This panel closes the front of a bench liquid analyser and carries all its wet parts. Measure across from its left edge and up from the bench. The case front is 146 mm wide, from 4 to 220 high, with M4 screws at 7 and 139 across, 11 and 213 up. A 41 mm round valve body passes through at (31, 163), with M3 screws 17.5 either way from its axis. A 40 mm square pump passes at (115, 163), held by M3 screws at (106, 129.5) and (124, 129.5).

The vial rack, loaded with 10 N, takes M3 screws at 5.25 and 100.75 across, 43.5 and 73.5 up; its top shelf spans 0.5 to 105.5 at 84.5 up. A column clip screws down from above at 19 and 32 across, 8 ahead of the face. A coil rod is screwed on from the right, 211.5 up and 9 ahead. Tubes must be tied along the top and sides. Water and methanol drip on it; 60 are needed a year.

The panel has to be a wall for valve, pump and rack, and also a ledge for clip, coil and tubes. One piece of 1.5 mm 304 sheet does both: laser-cut, with top and side lips bent 16 mm forward. Stainless stands the drips without paint.

The lips stiffen the edges and carry rows of 3.5 mm tie holes at 12 mm pitch. Two 4.2 mm holes in the top lip take clinch nuts for the clip, since 1.5 mm of sheet holds little thread. The nuts must be the hardened type for stainless sheet, as common ones are too soft to bite into 304. The left lip stops at 87 mm, 2.5 above the rack's shelf.

The valve opening is 41.5 mm across and the pump's is 41 mm square, so neither piece is located by a cut edge. Each side bend ends below in a 1.5 mm relief cut. The two upper corner holes come within 1.75 mm of the bends, so they are drilled after bending, which would otherwise pull them out of round.

Apart from the relief cuts at the ends of the bends, every opening in the face takes the valve, the pump or a screw. A spare 36 by 7.5 mm slot above the valve, or spare 3.5 mm holes behind the rack, would serve none of these pieces, and could let drips that run down the face into the case.

The model, in FreeCAD:

```python
"""Front panel: x runs right from its left edge, y up from the bench, z forward from its back face.
In the names, Z stands for a height, and Y is counted rearward from the front face."""

import math
import FreeCAD as App
import Part
from FreeCAD import Vector

CLEAR = {2.5: 2.9, 3: 3.4, 4: 4.5}  # clearance holes
CLINCH_HOLE = {3: 4.2, 4: 5.4}
WIDTH, HEIGHT = 146, 220
FOOT_H = 4
SHEET, BEND_R = 1.5, 1.5
SETBACK = SHEET + BEND_R
RELIEF, RELIEF_PAST = 1.5, 0.75
MID_X, MID_Z = WIDTH / 2, (HEIGHT + FOOT_H) / 2
LIP = 16
LIP_ENDS = (87, 79)  # the left and right lips run down to these heights
TIE_HOLE, TIE_PITCH, TIE_Y = 3.5, 12, -8
TOP_TIE_X = [MID_X + k * TIE_PITCH for k in (-5, -2, -1, 0, 1, 2, 3, 4, 5)]
SIDE_TIE_Z = [96 + k * TIE_PITCH for k in range(9)]
CORNERS = [(MID_X + i * 66, MID_Z + k * 101) for i in (-1, 1) for k in (-1, 1)]
RACK_X = 53
RACK_W = 105
SHELF_TOPS = (39.5, 84.5)
POST = 9.5
POST_X = [RACK_X + k * (RACK_W - POST) / 2 for k in (-1, 1)]
POST_HOLES = (4, 34)  # above the post's foot
AXIS_Z, AXIS_SPACING = 163, 84
VALVE_X, PUMP_X = MID_X - AXIS_SPACING / 2, MID_X + AXIS_SPACING / 2
BELL_HOLES = [(i * 17.5, k * 17.5) for i in (-1, 1) for k in (-1, 1)]
VALVE_D = 41
HEAD_W = 40
PUMP_GAP, PUMP_CUT_R = 0.5, 6
BRACKET_SCREWS = [(PUMP_X + k * 9, 129.5) for k in (-1, 1)]
CLIP_X = 25.5
CLIP_SCREW_X = 6.5
COIL_Y = -9
COIL_Z = 211.5
LEFT, RIGHT, UP, FRONT = Vector(-1, 0, 0), Vector(1, 0, 0), Vector(0, 1, 0), Vector(0, 0, 1)


def drill(point, way, d, depth):
    """The cutter of a flat-ended hole into the face at point, where way points out of the metal."""
    return Part.makeCylinder(d / 2, depth, point, -way)


def flange(start, end, height):
    """A flange bent up from the web's edge start to end; the web lies to the left of that edge."""
    start, end = Vector(*start, 0), Vector(*end, 0)
    along = (end - start).normalize()
    out = Vector(along.y, -along.x, 0)

    def at(x, z):
        return end + out * x + Vector(0, 0, z)

    def bend(r):
        c = r * math.sqrt(0.5)
        return Part.Arc(at(0, SETBACK - r), at(c, SETBACK - c), at(r, SETBACK)).toShape()

    straight = Part.makePolygon([at(SETBACK, SETBACK), at(SETBACK, height),
                                 at(BEND_R, height), at(BEND_R, SETBACK)])
    foot = Part.LineSegment(at(0, SHEET), at(0, 0)).toShape()
    section = Part.Wire([bend(SETBACK)] + straight.Edges + [bend(BEND_R), foot])
    return Part.Face(section).extrude(start - end)


LIP_LEFT, LIP_RIGHT, LIP_TOP = SETBACK, WIDTH - SETBACK, HEIGHT - SETBACK
PANEL_LIPS = [((LIP_RIGHT - RELIEF_PAST, LIP_TOP), (LIP_LEFT + RELIEF_PAST, LIP_TOP), LIP + SHEET),
              ((LIP_LEFT, LIP_TOP - RELIEF_PAST), (LIP_LEFT, LIP_ENDS[0]), LIP + SHEET),
              ((LIP_RIGHT, LIP_ENDS[1]), (LIP_RIGHT, LIP_TOP - RELIEF_PAST), LIP + SHEET)]
CLIP_HOLES_X = [CLIP_X + k * CLIP_SCREW_X for k in (-1, 1)]
RACK_HOLES = [(x, SHELF_TOPS[0] + z) for x in POST_X for z in POST_HOLES]


def panel_web():
    """The front panel's face, without the two upper corner holes, which are drilled after bending."""
    notch = SETBACK + RELIEF_PAST
    left_end, right_end = LIP_ENDS
    outline = [(0, FOOT_H), (WIDTH, FOOT_H),
               (WIDTH, right_end - RELIEF), (WIDTH - notch, right_end - RELIEF),
               (WIDTH - notch, right_end), (LIP_RIGHT, right_end),
               (LIP_RIGHT, HEIGHT - notch), (WIDTH - notch, HEIGHT - notch),
               (WIDTH - notch, LIP_TOP), (notch, LIP_TOP),
               (notch, HEIGHT - notch), (LIP_LEFT, HEIGHT - notch),
               (LIP_LEFT, left_end), (notch, left_end),
               (notch, left_end - RELIEF), (0, left_end - RELIEF)]
    points = [Vector(x, y, 0) for x, y in outline]
    web = Part.Face(Part.makePolygon(points + points[:1])).extrude(Vector(0, 0, SHEET))

    pump_w = HEAD_W + 2 * PUMP_GAP
    pump = Part.makeBox(pump_w, pump_w, SHEET, Vector(PUMP_X - pump_w / 2, AXIS_Z - pump_w / 2, 0))
    pump = pump.makeFillet(PUMP_CUT_R, [e for e in pump.Edges if e.BoundBox.ZLength > SHEET / 2])

    holes = [(VALVE_X, AXIS_Z, VALVE_D + PUMP_GAP)]
    holes += [(VALVE_X + x, AXIS_Z + y, CLEAR[3]) for x, y in BELL_HOLES]
    holes += [(x, y, CLEAR[3]) for x, y in BRACKET_SCREWS + RACK_HOLES]
    holes += [(x, y, CLEAR[4]) for x, y in CORNERS if y < MID_Z]
    return web.cut([pump] + [drill(Vector(x, y, SHEET), FRONT, d, SHEET) for x, y, d in holes])


row = SHEET - TIE_Y
part = panel_web().multiFuse([flange(*lip) for lip in PANEL_LIPS]).removeSplitter()

cutters = []
for x, y in CORNERS:
    if y > MID_Z:
        cutters.append(drill(Vector(x, y, SHEET), FRONT, CLEAR[4], SHEET))
for x in TOP_TIE_X:
    cutters.append(drill(Vector(x, HEIGHT, row), UP, TIE_HOLE, SHEET))
for x in CLIP_HOLES_X:  # for clinch nuts
    cutters.append(drill(Vector(x, HEIGHT, row), UP, CLINCH_HOLE[3], SHEET))
for y in SIDE_TIE_Z:
    cutters.append(drill(Vector(0, y, row), LEFT, TIE_HOLE, SHEET))
    cutters.append(drill(Vector(WIDTH, y, row), RIGHT, TIE_HOLE, SHEET))
cutters.append(drill(Vector(WIDTH, COIL_Z, SHEET - COIL_Y), RIGHT, CLEAR[3], SHEET))

result = part.cut(cutters)
Part.show(result)
```
